- Closes the outer side of a belt case on a flail head. It keeps hands out, and mulch and water off the belts.
- It joins a sheet-metal band, 1.5 mm thick, that runs round the drive. Datum: the rotor's axis, with forward and up positive.
- The band's inside follows the taut line round three circles: R112 at (0, 0), R98 at (−390, 118) and R98 at (−250, 0).
- Two M8 bolts hold the case to the head, at (−355, 20) and (−115, 60). Spacer tubes round them take the clamping force.
- The pulleys turn 5 mm inside the part's inner face.
- Loads are knocks from branches and a hand's push. The joint to the band must be tight against washing water.
- 300 a year.

This is a flat lid, so the real choices are its edge and its thickness. I laser-cut it from 1.5 mm DC01, the same gauge as the band, so that both take the same welding heat.

The edge runs 1 mm outside the band's inner line. It covers two thirds of the band's thickness and leaves a 0.5 mm step, in which a small weld bead can lie all round. A lid flush with the outside would leave no corner to weld, and one that fitted inside would need exact trimming.

Two 9 mm holes take the M8 bolts. With the spacers behind them, the bolts hold the sheet at two points within its long span, so a push doesn't easily bring it to the pulleys 5 mm behind. There are no folds or ribs. The face is powder coated after it is welded to the band.

CAD program (build123d, mm):

```python
"""Case face."""

import math
from build123d import *

CUT = Mode.SUBTRACT
CLEAR = {3: 3.4, 4: 4.5, 5: 5.5, 6: 6.6, 8: 9, 10: 11, 12: 13, 16: 17}
ROTOR_JOCKEY_AT = (-250, 0)
PIVOT_AT = (940, 340)
ROTOR_AT = (1330, 222)
PIVOT = (PIVOT_AT[0] - ROTOR_AT[0], PIVOT_AT[1] - ROTOR_AT[1])
CASE_R = 98
CASE_ROTOR_R = 112
CASE_T = 1.5
CASE_BOLTS = [(-355, 20), (-115, 60)]


def polar(radius, angle, centre=(0, 0)):
    return centre[0] + radius * math.cos(math.radians(angle)), centre[1] + radius * math.sin(math.radians(angle))


def leaving_angle(wheel, following):
    """Where a belt that runs anticlockwise leaves one wheel (x, y, radius) for the next."""
    dx, dy = following[0] - wheel[0], following[1] - wheel[1]
    return math.degrees(math.atan2(dy, dx) - math.acos((wheel[2] - following[2]) / math.hypot(dx, dy)))


def belt_path(wheels, grow=0):
    """The taut line round wheels (x, y, radius), listed anticlockwise, from where it meets the first. One with a negative radius runs on its back."""
    edges = []
    for k, wheel in enumerate(wheels):
        following = wheels[(k + 1) % len(wheels)]
        meet, leave = leaving_angle(wheels[k - 1], wheel), leaving_angle(wheel, following)
        wrap = (leave - meet) % math.copysign(360, wheel[2])
        arc = [polar(wheel[2] + grow, meet + wrap * share, wheel) for share in (0, 0.5, 1)]
        edges += [Edge.make_three_point_arc(*arc), Edge.make_line(arc[2], polar(following[2] + grow, leave, following))]
    return Wire(edges)


def holes(diameter, *places):
    """Round holes in the open sketch."""
    with Locations(*places):
        Circle(diameter / 2, mode=CUT)


CASE_WHEELS = [(0, 0, CASE_ROTOR_R), (*PIVOT, CASE_R), (*ROTOR_JOCKEY_AT, CASE_R)]

with BuildPart() as part:
    with BuildSketch():
        add(Face(belt_path(CASE_WHEELS, 1)))
        holes(CLEAR[8], *CASE_BOLTS)
    extrude(amount=CASE_T)

result = part.part
```
